Two 10.5 kg battery packs stand side by side in the sealed bay of a tracked robot, and a crosspiece under each end has to hold them to the 4 mm steel floor without piercing it. From the robot's centreline, the packs' 4 mm feet take M6 × 12 screws at 57 and 141 mm on both sides. At the rear end only, a pillar with an M6 stud 9 mm long also stands at 99 mm on each side. The bay is 378 mm wide inside. Knocks reach 10 g, and 120 crosspieces are needed a year.

The floor must stay tight, so all the thread has to lie above it. A bar 10 mm thick does that: the screws reach 8 mm into it and the pillar's stud 9 mm, and neither touches the floor.

I cut it from S235 plate by laser, 316 × 24 mm, then drill and tap six M6 holes right through. Once the bar is welded down, the floor closes them from below. At 10 g a pack pulls with 10.5 × 98 = 1,030 N, or 258 N on each of its four screws, which is little for M6 in steel.

The front end needs only four of the holes. I leave the other two in, so that one piece serves both ends. The bar runs 17 mm past its outermost holes and is powder-coated together with the tub.

The part in FreeCAD (millimetres):

```python
"""Battery rail."""

import FreeCAD as App
import Part
from FreeCAD import Vector

SIDES = (1, -1)  # left, right
BAY_OPEN = (316, 390)
RAIL_W = 24
RAIL_T = 10
BATTERY_X = 99
BATTERY_FOOT = 42


def drill(d, depth, place):
    """A hole along -z from the given place."""
    return Part.makeCylinder(d / 2, depth, place, Vector(0, 0, -1))


part = Part.makeBox(BAY_OPEN[0], RAIL_W, RAIL_T, Vector(-BAY_OPEN[0] / 2, -RAIL_W / 2, 0))
holes = [
    drill(6, RAIL_T, Vector(side * BATTERY_X + k * BATTERY_FOOT, 0, RAIL_T))
    for side in SIDES
    for k in (-1, 0, 1)
]

result = part.cut(holes)
Part.show(result)
```
